Behind its last ribs, a UAV's stabilizer is still an open box. Close it.

Datum: the elevator's hinge line, y aft, x from the middle. The stabilizer is 966 mm wide. Seven ribs end at y -18.5, and the elevator's round nose comes forward to y -12.5 and must turn freely. Between these, the inner faces of the two polycarbonate skins are 21.3 mm apart at the ribs' ends and come 0.16 mm closer for each millimetre aft. A hinge bracket 3 mm thick and 12 mm high passes through at x 0, centred on the hinge's height.

The skins are bonded on at 35 °C and must stay straight between ribs up to 170 mm apart, under 1 kPa of air load and in the sun, which warms them some 20 K further. 30 a year.

A strip of 3 mm birch plywood fills half of the 6 mm between ribs and elevator and leaves the other 3 mm as running room. It is bonded to the ribs' ends and to both skins, so it closes the box against twist and keeps the skins' edges from waving.

Wood swells little with heat, so it keeps the polycarbonate from growing: over 20 K it holds back about 1.2 mm in the strip's length. That presses the skins lengthwise, so bond them at 35 °C as the brief says; bonded in a cool shop, they could wave in the sun. The edge of the ply also gives each skin 3 mm of glue width; thin metal would need flanges for that.

The strip is 966 mm long and 20.6 mm high. The height is taken at its rear face, where the skins are closest, less 0.12 mm for glue above and below, so it can be cut square by laser and still goes in. A slot of 3.4 x 12.4 mm lets the hinge bracket through and leaves 4 mm of wood above and below it. That is the weak spot until the skins are on, so handle it with care.

The model, in FreeCAD:

```python
"""Stabilizer closing web. The solid's Y = 0 is the middle of its thickness, 17 mm ahead of the hinge line; Z = 0 is the hinge's height. The constants count y from the elevator's trailing edge."""

import FreeCAD as App
import Part
from FreeCAD import Vector
from math import hypot, sqrt

GLUE = 0.12  # bond line
EDGE = 1.5  # half the trailing edge
SKIN = 1.15
CLOSER, CLOSER_GAP = 3, 3  # the web ahead of a control surface
BRACKET = 3
STAB_X, STAB_CHORD, STAB_THICKNESS = 483, 380, 0.1
ELEVATOR_Y, ELEVATOR_R = -90, 12.5


def foil(u, chord, thickness):
    """Height of the upper face of a symmetric NACA four-digit section at the fraction u of its chord."""
    naca = 5 * (0.2969 * sqrt(u) - 0.126 * u - 0.3516 * u**2 + 0.2843 * u**3 - 0.1036 * u**4)
    return thickness * chord * naca + EDGE * u**2


def panel_point(y):
    """Height of the stabilizer's upper skin at y."""
    return foil(1 + y / STAB_CHORD, STAB_CHORD, STAB_THICKNESS)


STAB_RIB_END = ELEVATOR_Y - ELEVATOR_R - CLOSER_GAP - CLOSER


def height_at(y, depth=SKIN + GLUE):
    """Bottom and top of the room between the skins."""
    slope = panel_point(y + 0.5) - panel_point(y - 0.5)
    top = panel_point(y) - depth * hypot(1, slope)
    return -top, top


y = STAB_RIB_END
hinges = [0]
z = 0

bottom, top = height_at(y + CLOSER)
web = Part.makeBox(2 * STAB_X, CLOSER, top - bottom, Vector(-STAB_X, -CLOSER / 2, bottom))
for x in hinges:
    web = web.cut(Part.makeBox(BRACKET + 0.4, CLOSER + 2, 12.4, Vector(x - BRACKET / 2 - 0.2, -CLOSER / 2 - 1, z - 6.2)))

result = web
Part.show(result)
```
